- Balances a record player's arm and sets the stylus force.
- Without it, the arm's front is too heavy by 40 N·mm about the pivot. At 18 mN of stylus force, 230 mm out, 36 N·mm must remain balanced.
- It rides on a plastic bush, 16.95 mm across and 14.5 mm long, that screws along the arm's tail, 1 mm a turn. At 18 mN the bush's front end is 26.5 mm behind the pivot.
- The bush must turn with the weight, and its rear end, which holds a rubber ring, must be backed.
- An 8 mm rod on the arm's axis passes out through the back, to 47 mm behind the pivot.
- The deck is 43.5 mm below the axis; the player may rise 32 mm above the axis.
- Touched daily; 10,000 a year.

Close to the pivot the weight must be dense, so I turn it from stainless steel 303, which machines freely and stays bright under fingers. At 36 x 16 mm, less its bores, it is 12.9 cm³ x 8.0 = 103 g, centred 8.1 mm behind its front face. With the front face at 26.5 mm that gives 0.103 x 9.81 x 34.6 = 35 N·mm, and the bush adds the last 1 N·mm. Aluminium of this size would give a third of that.

The radius of 18 mm stays well clear of the deck and of the height limit.

A 17 mm bore, 14.5 mm deep, takes the whole bush. The 1.5 mm floor left behind it backs the rubber ring, and its 8.5 mm hole passes the rod with 0.25 mm all round. An M3 set screw through the side, at mid-length, grips the bush so that both turn together; 9.5 mm of wall hides it completely.

The part in CadQuery (millimetres):

```python
"""Counterweight. Z runs rearward along the arm's axis, from 0 at the weight's front face."""

import cadquery as cq

edge = 0.3
m3 = 3
weight_d = 36
weight_l = 16
weight_bore = 17
weight_hole = 8.5
bush_l = 14.5

body = (
    cq.Workplane("XY")
    .circle(weight_d / 2)
    .extrude(weight_l)
    .faces("|Z")
    .edges()
    .chamfer(edge)
    .faces("<Z")
    .workplane()
    .cboreHole(weight_hole, weight_bore, bush_l)
    .faces("<Z")
    .edges(cq.selectors.RadiusNthSelector(0))
    .chamfer(edge)
)

screw_hole = (
    cq.Workplane("YZ", origin=(0, 0, weight_l / 2))
    .circle(m3 / 2)
    .extrude(weight_d)
)

result = body.cut(screw_hole)
```
